Corner upright for the frame that carries a machine's sheet covers. It is welded between a bottom rail, whose top is z = 0, and a waist rail, whose underside is z = 824. Both rails are 31.75 mm deep, with their outer faces in one plane. A third rail, 31.75 mm square and flush with them, is welded to the upright's edge toward the machine's middle, centred at z 650. Along the side, y = 0 is the upright's middle.

A seam between corner cover and side panel runs 12 mm from the middle. M4 cover screws enter the outer face on the corner's side at 26 mm, z 557 and 651, and on the panel's side at 26 mm, z 774. At the other end of the machine the sides are swapped.

One corner also has a small door. Its hinges screw to the inner face at y -20, z 97, 121, 437 and 461, and an air-unit bracket at y 24, z 289 and 389, all M4. Most covers have no earth lead of their own: they are bonded to the frame through their screws, on bare seats. The whole cover set, about 270 kg, stands on four uprights. 1,600 a year.

The rails are 31.75 mm deep, so rectangular tube of that depth makes flush joints. Its width follows from the screws: at ±26 mm they must land on flat metal. A 76.2 mm tube with 6 mm corners is flat to ±32, so one upright backs both edges of the seam.

The wall is 4 mm because the M4 screws are tapped straight into it. That gives over five threads without nuts that nobody could reach. Strength is no issue: 660 N on about 800 mm² is under 1 MPa.

S235 tube is sawn to 824.2 mm, and the threads are made after the frame is welded, so weld shrinkage does not move them.

All outer holes are made on both sides of the middle, six in all, of which each corner uses three. The six inner holes for door and bracket are made in every post too. That costs a little drilling, but leaves one piece for all four corners. It is painted with the frame, but the threads in use and a 12 mm spot round each are masked, because the covers are earthed there.

The model, in FreeCAD:

```python
"""Lower post, drawn at its place in the machine except along y, where 0 is its own middle as in the brief: the brief's z = 0 is z = 150.8 here, and the outer face looks to -x at x = -823.48."""

import FreeCAD as App
import Part
from FreeCAD import Vector

X = Vector(1, 0, 0)
SIDES = (-1, 1)
SKIN = 1.52
PLATE = 19.05
HALF_W = 825
SILL = 100
EDGE_SCREW = 741
COLUMN_SCREW = 793
JAMB_ROW = 925
UPPER_ROW = 802
LOWER_ROW = 708
DOOR_HINGES = (260, 600)
AIR_Z = (440, 540)
SOLE_TOP = SILL + PLATE
TUBE = 31.75
TUBE_WALL = 4
UPRIGHT = 76.2
CAGE_OUT = HALF_W - SKIN
CAGE_IN, CAGE_X = CAGE_OUT - TUBE, CAGE_OUT - TUBE / 2
LOWER_POST_Y = (EDGE_SCREW + COLUMN_SCREW) / 2
WAIST_RAIL_Z = 975


def holes(shape, points, way, d, depth):
    return shape.cut([Part.makeCylinder(d / 2, depth, Vector(*p), way) for p in points])


def rounded_bar(at, w, h, r, length):
    bar = Part.makeBox(w, h, length, at - Vector(w / 2, h / 2, 0))
    return bar.makeFillet(r, [e for e in bar.Edges if e.BoundBox.ZLength > length / 2])


def tube(at, section, length):
    """A rectangular hollow section (w, h, wall) that starts at the point and runs up."""
    w, h, wall = section
    outer = rounded_bar(at, w, h, 1.5 * wall, length)
    inner = rounded_bar(at, w - 2 * wall, h - 2 * wall, wall / 2, length)
    return outer.cut(inner)


def at_x(x, points):
    return [(x, y, z) for y, z in points]


def cage_post(width, zs, screws):
    post = tube(Vector(-CAGE_X, 0, zs[0]), (TUBE, width, TUBE_WALL), zs[1] - zs[0])
    return holes(post, at_x(-CAGE_OUT, screws), X, 4, TUBE_WALL)


part = cage_post(UPRIGHT, (SOLE_TOP + TUBE, WAIST_RAIL_Z), [(s * (COLUMN_SCREW - LOWER_POST_Y), z) for s in SIDES for z in (LOWER_ROW, UPPER_ROW, JAMB_ROW)])
part = holes(part, [(-CAGE_IN, -20, z + s * 12) for z in DOOR_HINGES for s in SIDES] + [(-CAGE_IN, 24, z) for z in AIR_Z], -X, 4, TUBE_WALL)

result = part
Part.show(result)
```
